A camera above a gel cabinet rides on a U-shaped channel that slides up and down. This arm joins that channel to a fixed mast. Datum: x from the centreline, y back from the mast's flat face, z from the clamp point.

- Mast face: flat for x ±25, ending at z 53.
- Channel: the inner face of its right wall is at x 20.8 and slides on the arm. Upright slots in it, 6.2 mm wide, need an M6 clamp point at y 103, z 0, and a 6 mm guide pin 50 mm above.
- The channel's rear wall limits the arm to y 127. Its floor, from y 95 back, rises to z -9.8 at the top of the channel's 15 mm travel, and the arm must stay above it. The mast's cover limits the arm to z 61.
- Just ahead of the channel, a thumbscrew head 22 mm across sits on the centreline at y 78 to 84, z 3 to 18. Fingers must reach it.
- Loads: 9 N of camera at y 154, and a 20 N sideways push on the clamp's knob, which should move it less than 0.5 mm.
- Bare hands touch it.
- 1,500 a year.

Hands work the clamp's knob, so the sideways push governs the thickness, not the camera's weight. I use 2.66 mm steel, laser cut and bent once into an L that is 67 mm high. It stands from z -9 to 58: 0.8 mm above the channel's floor at the top of its travel, and 3 mm under the mast's cover.

Under 20 N at 103 mm the leg moves 20 x 103³/(3 x 210,000 x 105) = 0.33 mm. In 1.21 mm sheet it would move 3.5 mm. The stress is 2,060 N mm/79 mm³ = 26 MPa. Downward, the leg stands on edge, and the camera's 9 N gives under 1 MPa.

The short leg, 37 mm wide, lies on the mast's face and is spot welded. The long leg's outer face is at x 20.8, against the channel. Lying inside the channel, it still leaves 7 mm beside the thumbscrew's head. It ends at y 119, clear of the channel's rear wall.

An 8.7 mm hole takes a pressed-in M6 nut for the knob, and a 6 mm hole 50 mm above it takes the guide stud. The blank is tumbled for smooth edges and finally powder coated.

CAD program (build123d, mm):

```python
"""Camera arm.

The axes point as in the brief, but its datum lies at x 0, y -18.79 (MAST_Y + T), z 892 (KNOB_Z) here.
The nut's hole is centred on KNOB_Y, KNOB_Z and the guide stud's on KNOB_Y, GUIDE_Z.
"""

from build123d import *

CUT = Mode.SUBTRACT
T = 1.21
THICK = 2.66
MAST_Y = -20
CHANNEL_W = 22
KNOB_Y = 84
KNOB_Z = 892
GUIDE_Z = 942


def outline(points, grow=0):
    """A face through corners (x, y, radius); a point without a radius is the middle of an arc."""
    if sum(p[0] * q[1] - p[1] * q[0] for p, q in zip(points, points[1:] + points[:1])) < 0:
        points = points[:1] + points[:0:-1]
    ring = points + points[:1]
    wire = Wire([Edge.make_line(p[:2], q[:2]) if len(q) == 3 else Edge.make_three_point_arc(p[:2], q, ring[k + 2][:2])
                 for k, (p, q) in enumerate(zip(ring, ring[1:])) if len(p) == 3])
    face = Face(wire.offset_2d(grow, Kind.INTERSECTION) if grow else wire)
    for x, y, r in (p for p in points if len(p) == 3 and p[2]):
        face = face.fillet_2d(r + grow, [face.vertices().sort_by_distance((x, y, 0))[0]])
    return face


def slab(points, z0, z1, plane=Plane.XY, grow=0):
    return Solid.extrude(plane.offset(z0) * outline(points, grow), plane.z_dir * (z1 - z0))


def holes(places, d, long=16):
    return [p * Solid.make_cylinder(d / 2, long, Plane.XY.offset(-long / 2)) for p in places]


def strip(path, z0, z1, plane, t=T):
    """Sheet bent along a path, with the metal on its left, from z0 to z1 across."""
    ways = [(Vector(q) - Vector(p)).normalized() for p, q in zip(path, path[1:])]
    near, far = [], []
    for p, a, b in zip(path, ways[:1] + ways, ways + ways[-1:]):
        turn, out = a.cross(b).Z, Vector(p) + Vector(0, 0, 1).cross(a + b) * t / (1 + a.dot(b))
        near.append((*p, 0 if a is b else 2 * t if turn > 0 else t))
        far.append((out.X, out.Y, 0 if a is b else t if turn > 0 else 2 * t))
    return slab(near + far[::-1], z0, z1, plane)


def sheet(parts, *cuts):
    """One blank: its panels and flanges, less the openings and holes."""
    with BuildPart() as part:
        add(parts)
        for cut in cuts:
            add(cut, mode=CUT)
    return part.part


def seats(host):
    """The holes of what is pressed into a piece."""
    return [hole for name, (where, d) in PRESSED_IN.items() if where == host for hole in holes(PLACES[name], d, 8)]


P = PLACES = {name: [Pos()] for name in ("Plinth", "Socket panel", "Deck", "Front plate", "Right wall", "Left wall", "Roof", "Back plate", "Slider guide", "Mast", "Camera arm",
                                         "Camera channel", "Door plate", "Tray", "Drawer plate", "Cover", "Reflector", "UV glass", "Glass frame", "Glass pad", "Glass joint",
                                         "Sill rail", "Jamb plate", "Stay", "Stay bracket", "Front bead", "Rear bead", "Floor bead")}
PRESSED_IN = {  # the piece that each is pressed into, and its hole
    "Foot nut": ("Plinth", 8.7), "Plinth nut": ("Plinth", 5.4), "Earth stud": ("Plinth", 4), "Board standoff": ("Socket panel", 4.2), "Inlet nut": ("Socket panel", 4.2),
    "Shelf nut": ("Socket panel", 5.4), "Shelf mount": ("Socket panel", 5.4), "Panel stud": ("Socket panel", 4), "Clip standoff": ("Deck", 7.1), "Deck stud": ("Deck", 4),
    "Front nut": ("Front plate", 5.4), "Wall nut": ("Wall", 5.4), "Switch standoff": ("Right wall", 4.2), "Wall mount": ("Right wall", 5.4), "Roof nut": ("Roof", 5.4),
    "Back nut": ("Back plate", 5.4), "Back mount": ("Back plate", 5.4), "Mast nut": ("Mast", 5.4), "Knob nut": ("Camera arm", 8.7), "Guide stud": ("Camera arm", 6),
    "Door nut": ("Door plate", 4.2), "Stay stud": ("Stay", 4), "Drawer nut": ("Drawer plate", 4.2),
    "Tray nut": ("Tray", 5.4), "Cut-out nut": ("Tray", 4.2), "Tray mount": ("Tray", 5.4), "Reflector standoff": ("Tray", 7.1), "Tray stud": ("Tray", 4)}

x = CHANNEL_W - T
# PLACES above lacks the nut's and the guide stud's places, and seats() stops with a KeyError without them. To run this alone, add here:
# PLACES |= {"Knob nut": [Pos(x, KNOB_Y, KNOB_Z) * Rot(0, 90, 0)], "Guide stud": [Pos(x, KNOB_Y, GUIDE_Z) * Rot(0, 90, 0)]}

result = sheet(strip([(-16, MAST_Y + T), (x, MAST_Y + T), (x, KNOB_Y + 16)], KNOB_Z - 9, GUIDE_Z + 8, Plane.XY, THICK), seats("Camera arm"))
```
